- Job: guide a solenoid's plunger, hold its fixed core and keep the pilot air in, so that the coil can come off without a leak.
- Datum: the plane where a 2 mm clamp plate, with an 8.1 mm hole, holds this part down on a plastic housing.
- Housing side: a hexagonal recess 12.15 mm across and 0.8 mm deep, with a 9 x 1.5 O-ring and a 1 N plunger spring, 8.3 mm outside, below it.
- Coil: 8.1 mm bore, from 2 to 25 mm out. Its alternating flux must cross into plunger and core.
- Plunger: 7.1 mm, sliding up to 11.6 mm out.
- Core: 7.18 mm from there on, with an O-ring. It has a groove at 18.0 mm, 2 mm wide and 6.6 mm across, with two flats 6.0 mm apart. Its 8 mm collar must stop at 22.7 mm.
- The coil nut puts 0.6 N·m and about 430 N of pull on the core.
- Air at 8 bar, 12 at proof. Yearly need: 200,000.

The coil's flux has to pass through this wall, so the tube is ferritic stainless 430. In brass, the wall would act as an air gap. It is 0.4 mm thick, from an 8 mm outside and a 7.2 mm bore; a thicker one would lead more flux past the plunger's working gap. The nut's pull puts 430 N / 9.6 mm² = 45 MPa in the plain wall.

A thin tube with a solid hexagon at one end suits heading: the flange is headed from wire, and the tube is cupped, ironed and annealed. The bore is then reamed, which leaves the plunger 0.05 mm per side.

The flange is 12 mm across flats, wide enough to cover the O-ring. It also passes the nut's torque into the housing. At 18 mm the wall is crimped 0.3 mm into the core's groove and onto its flats, so the core can neither pull out nor turn.

The end at 22.7 mm stops the core's collar and so sets the plunger's lift. A 15 degree lead-in there, opening to 7.6 mm, spares the core's O-ring.

CAD program (build123d, mm):

```python
"""Guide tube. The coil nut's torque passes from two flats under the crimped bead to the hexagon flange, which is keyed in the housing."""

from math import radians, tan
from build123d import *

TUBE_D, TUBE_BORE, TUBE_MOUTH, TUBE_L, FLANGE_AF, FLANGE_T = 8, 7.2, 7.6, 22.7, 12, 0.8
MOUTH_L = (TUBE_MOUTH - TUBE_BORE) / 2 / tan(radians(15))  # lead-in for the core's ring, ISO 3601-2
BEAD_AT, BEAD_W, BEAD_DEPTH, CRIMP_AF = 18, 2, 0.3, 6
CUT = Mode.SUBTRACT


def turned(section):
    """A round shape from its half section, given as (diameter, z)."""
    with BuildPart() as p:
        with BuildSketch(Plane.XZ):
            with BuildLine():
                Polyline([(d / 2, z) for d, z in dict.fromkeys(section)], close=True)
            make_face()
        revolve(axis=Axis.Z)
    return p.part


def groove(d, root, z, width, slope=0):
    """The four corners of a groove in a half section."""
    return [(d, z - width / 2), (root, z - width / 2 + slope), (root, z + width / 2 - slope), (d, z + width / 2)]


def tube_flange(across):
    with BuildPart() as p:
        with BuildSketch():
            RegularPolygon(across / 2, 6, major_radius=False)
        extrude(amount=-FLANGE_T)
    return p.part


def crimp_flats(across, width, z):
    return [Pos(s * (across + TUBE_D) / 2, 0, z) * Pos(-TUBE_D / 2, -TUBE_D / 2, -width / 2) * Solid.make_box(TUBE_D, TUBE_D, width) for s in (1, -1)]


bead = BEAD_DEPTH

outside, inside = (groove(d, d - 2 * bead, BEAD_AT, BEAD_W, BEAD_DEPTH) for d in (TUBE_D, TUBE_BORE))
wall, floor = TUBE_D - TUBE_BORE, BEAD_W - 2 * BEAD_DEPTH
with BuildPart() as bore:
    add(turned([(0, -FLANGE_T), (TUBE_BORE, -FLANGE_T), *inside, (TUBE_BORE, TUBE_L - MOUTH_L), (TUBE_MOUTH, TUBE_L), (0, TUBE_L)]))
    if bead:
        add(crimp_flats(CRIMP_AF, floor, BEAD_AT), mode=CUT)
with BuildPart() as p:
    add([tube_flange(FLANGE_AF), turned([(0, 0), (TUBE_D, 0), *outside, (TUBE_D, TUBE_L), (0, TUBE_L)])])
    add(bore.part, mode=CUT)
    if bead:
        add(crimp_flats(CRIMP_AF + wall, floor - wall, BEAD_AT), mode=CUT)

result = p.part
```
